A press's control panel is a painted steel slope, 99.6 mm wide and flat from 2.2 to 103.9 mm below its ridge. Heads of pressed-in standoffs and an earth stud show in its surface, and these need covering. A display, a keypad and their bezel are then stuck on the cover, and their plugs pass through a 14 mm opening in the panel, centred 73 mm below the ridge. Fingers wipe and press here all day in a warm workshop. We build 1,000 presses a year.

What is wanted is a smooth, wipeable skin that hides the fasteners and gives adhesive films one even surface. A PET film does this. At 0.5 mm it is stiff enough to bridge the small heads and still lies flat, and the colour comes with the film.

It covers the panel's full 99.6 mm width and runs from 2 to 104.4 mm below the ridge. So it starts at the end of the ridge's bend, within 0.2 mm, and it reaches 0.5 mm past the steel's front edge. The corners have a 1.5 mm radius, as sharp ones lift first when the panel is wiped.

The 14 mm hole matches the panel's, so the plugs pass both at once. Outline and hole are cut in one stroke with a steel-rule die, a cheap tool for a flat film.

The part in CadQuery (millimetres):

```python
"""Overlay."""

from math import cos, radians
import cadquery as cq

FACE_X = 202
SHEET_T = 1.2
PEAK = (106, 540)
SLOPE = 24
PANEL_W = 99.6
PANEL_LEN = (FACE_X + SHEET_T - PEAK[0]) / cos(radians(SLOPE))
PANEL_END = PANEL_LEN - 2.5  # the steel's front edge, from the ridge
OVERLAY_XS, OVERLAY_T, OVERLAY_R = (2, PANEL_END + 0.5), 0.5, 1.5
TAIL_X, TAIL_D = 73, 14  # the display's and keypad's plugs pass through overlay and panel

overlay = (
    cq.Workplane("XY")
    .center(sum(OVERLAY_XS) / 2, 0)
    .rect(OVERLAY_XS[1] - OVERLAY_XS[0], PANEL_W)
    .extrude(OVERLAY_T)
    .edges("|Z")
    .fillet(OVERLAY_R)
)
tail_hole = cq.Workplane("XY").center(TAIL_X, 0).circle(TAIL_D / 2).extrude(OVERLAY_T)

result = overlay.cut(tail_hole)
```
